- Base of the navigation head on a floor scrubber. It must hold the head level on a lid that rises 3.6° to the rear. 200 a year.
- Datum: the middle of the head shell's lower rim. The rim is about 290 mm long and 212 mm wide.
- The lid's flat lies 23 mm below the datum. Four M6 inserts with 10 mm faces are set in it, 8 and 98 mm behind the datum and 30 mm either side. The lid is a moulding that shrinks unevenly, so their spacing varies by ±1.7 mm.
- The shell is held by two M4 screws a side, 20 and 70 mm behind the datum at heights 28 and 13 mm. Its flanks are 104 mm from the middle inside.
- A computer on 116 × 96 mm screw centres, 45 mm ahead, stands 2 mm above the rim.
- An 8 mm cable comes up from the lid 68 mm behind the datum.
- Head under 4 kg; vibration, splashes.

Posts, upstands and a sloping floor in one thin part make this an ABS injection moulding, and it is small enough for an affordable mould. It parts under the rim.

A 4 mm rim carries the shell. Below it a dish with 45° sides reaches down to the lid, and its floor is cut at the lid's 3.6°, which sets the head level. Four hollow posts carry the computer. Along each side an upstand, 68 mm long and 5 mm thick, takes inserts for the shell's screws. It has 1° of draft.

The lid's scatter decides the main holes. A usual 6.6 mm hole gives an M6 screw 0.6 mm of room, so a pair takes up only ±0.6 mm. At 8 mm a pair takes up ±2.0, more than the ±1.7 needed. Wider holes would leave too little floor on the 10 mm insert faces. Large washers go under the heads, and the head is squared up by hand before tightening.

The cable's hole is 18 mm.

The dish's floor falls to the front. Without a drain, splashes that get in through the vent slots in the shell's flanks would stand up to 10 mm deep under the computer, and then spill through the cable's hole into the lid. So a 6 mm hole goes through the floor on the centre line, 100 mm ahead of the datum, where the lid has curved away below and the water can drip clear.

The part in FreeCAD (millimetres):

```python
"""Head foot."""

import math
import FreeCAD as App
import Part
from FreeCAD import Vector

SIDES = (-1, 1)  # left, right
X, Y, Z = Vector(1, 0, 0), Vector(0, 1, 0), Vector(0, 0, 1)


def polar(start, length, angle):
    return start[0] + length * math.cos(math.radians(angle)), start[1] + length * math.sin(math.radians(angle))


SEAM_X, SEAM_Z, SEAM_SLOPE = -452, 892, 3.6  # the lid's seat starts here and rises to the rear
LID_TOP = 152
HEAD_SCREWS = [(x, side * 30) for x in (352, 442) for side in SIDES]
HEAD_LEAD_X = 412
LEAD_HOLE = 18
HEAD_AT, HEAD_WALL, DRAFT = (-118, 0, 1088), 3, 1
HEAD_ROWS = [(-12, -145, 106, 145), (14, -144, 106, 143), (40, -143, 106, 140), (66, -141, 106, 137), (92, -136, 106, 133), (116, -127, 105, 130), (136, -110, 102, 124),
             (151, -91, 94, 113), (161, -72, 81, 97), (166, -58, 66, 80), (167, -50, 56, 70)]  # height, front, half width, rear
HEAD_PLAN = (85, 26, 2.5)
HEAD_HALF = 107
VENT_SCREWS = [(20, 121), (20, 28), (70, 13)]
FOOT_T, FOOT_TRAY = 4, (256, 176, 56)  # length, width and corner radius under the rim
FOOT_SCREW_HOLE = 8  # wide for M6, under large washers: the inserts' places vary with the rotomoulded lid's shrinkage
FOOT_DRAIN_X, FOOT_DRAIN_D = 244, 6  # at the low front end of the dish's floor, where the lid has curved away below
COMPUTER_X, COMPUTER_HOLES = -45, (116, 96)


def pos(x, y, z=0):
    return App.Placement(Vector(x, y, z), App.Rotation())


def turn_x(angle):
    return App.Placement(Vector(), App.Rotation(X, angle))


def skin(rows):
    """A smooth solid through rows of points that run round it clockwise, from the bottom up."""
    wires = []
    for points in rows:
        curve = Part.BSplineCurve()
        curve.interpolate(Points=points, PeriodicFlag=True, Parameters=[float(i) for i in range(len(points) + 1)])
        wires.append(Part.Wire([curve.toShape()]))
    return Part.makeLoft(wires, True, False, False, 8)


def contours(table, nose, tail, full):
    """Rows for skin(): level outlines with a round nose and tail, from (height, front, half width, rear)."""
    quarter = []
    for turn in range(0, 90, 10):
        c, s = polar((0, 0), 1, turn)
        reach = (c ** full + s ** full) ** (-1 / full)
        quarter.append((c * reach, s * reach))
    rows = []
    for height, front, half_width, rear in table:
        start, end = front + nose, rear - tail
        half = [(start - nose * c, half_width * s) for c, s in quarter]
        half += [(start + (end - start) * (1 - math.cos(math.pi * k / 12)) / 2, half_width) for k in (0, *range(2, 11), 12)]
        half += [(end + tail * c, half_width * s) for c, s in quarter[::-1]]
        rows.append([Vector(x, y, height) for x, y in half] + [Vector(x, -y, height) for x, y in half[-2:0:-1]])
    return rows


FLIP = turn_x(180)
SEAM = App.Placement(Vector(SEAM_X, 0, SEAM_Z), App.Rotation(Y, -SEAM_SLOPE))
HEAD = pos(*HEAD_AT)
VENT_BOLTS = [pos(0, side * HEAD_HALF) * turn_x(side * DRAFT) * pos(x, 0, z) * turn_x(-90 * side) for x, z in VENT_SCREWS for side in SIDES]
SOLE = HEAD.inverse() * SEAM * pos(0, 0, LID_TOP)
FOOT_HOLES = [*[(place, 5, 11) for place in VENT_BOLTS[2:]], *[(SOLE * pos(x, y) * FLIP, FOOT_SCREW_HOLE, 8) for x, y in HEAD_SCREWS], (SOLE * pos(HEAD_LEAD_X, 0, -12) * FLIP, LEAD_HOLE, 24),
              (SOLE * pos(FOOT_DRAIN_X, 0) * FLIP, FOOT_DRAIN_D, 8)]


def drills(holes):
    """The room that each hole takes, from a little above its face."""
    return [Part.makeCylinder(d / 2, depth + 4, Vector(0, 0, -depth)).transformed(place.toMatrix()) for place, d, depth in holes]


def above_sole(wall=0):
    """The room over the lid, from wall above it."""
    return Part.makeBox(700, 400, 200, Vector(0, -200, wall)).transformed(SOLE.toMatrix())


def head_form():
    rows = [(z, front, half - z * math.tan(math.radians(DRAFT)), rear) for z, front, half, rear in HEAD_ROWS]
    return skin(contours(rows, *HEAD_PLAN))


def tray_outline(grown, z):
    """The tray's rounded rectangle, grown all round, at height z."""
    length, width, corner = FOOT_TRAY
    x, y = length / 2 - corner, width / 2 - corner
    centres = [(x, y), (-x, y), (-x, -y), (x, -y)]
    arcs = [Part.makeCircle(corner + grown, Vector(cx - 5, cy, z), Z, 90 * k, 90 * k + 90) for k, (cx, cy) in enumerate(centres)]
    edges = []
    for k, arc in enumerate(arcs):
        edges += [arc, Part.makeLine(arc.Vertexes[-1].Point, arcs[(k + 1) % 4].Vertexes[0].Point)]
    return Part.Wire(edges)


def foot_tray(wall=0):
    """The dish that reaches from the head's rim down to the lid; with wall, its hollow."""
    grown = FOOT_T - wall * math.sqrt(2)
    tray = Part.makeLoft([tray_outline(grown, 0), tray_outline(grown - 40, -40)], True, True)
    return tray.common(above_sole(wall))


def upstand(x, y, length, width, height):
    """A drafted rib that stands on z = 0, centred on (x, y)."""
    wires = []
    for z in (0, height):
        inset = z * math.tan(math.radians(DRAFT))
        a, b = length / 2 - inset, width / 2 - inset
        wires.append(Part.makePolygon([Vector(x + i * a, y + j * b, z) for i, j in ((-1, -1), (1, -1), (1, 1), (-1, 1), (-1, -1))]))
    return Part.makeLoft(wires, True, True)


def foot_moulding():
    foot = head_form().common(Part.makeBox(400, 300, FOOT_T, Vector(-200, -150, -FOOT_T)))
    foot = foot.fuse(foot_tray()).removeSplitter()
    foot = foot.cut(foot_tray(FOOT_T))
    # upstands that the shell is screwed to
    foot = foot.fuse([upstand(46, side * (HEAD_HALF - HEAD_WALL - 2.6), 68, 5, 36) for side in SIDES]).removeSplitter()
    post = Part.makeCone(4, 3.5, 36).cut(Part.makeCone(1, 1.4, 36))
    length, width = COMPUTER_HOLES
    posts = [post.translated(Vector(COMPUTER_X + i * length / 2, j * width / 2, 2 - 36)) for i in SIDES for j in SIDES]
    foot = foot.fuse(posts).removeSplitter()
    return foot.common(above_sole())


foot = foot_moulding().cut(drills(FOOT_HOLES)).removeSplitter()

result = foot
Part.show(result)
```
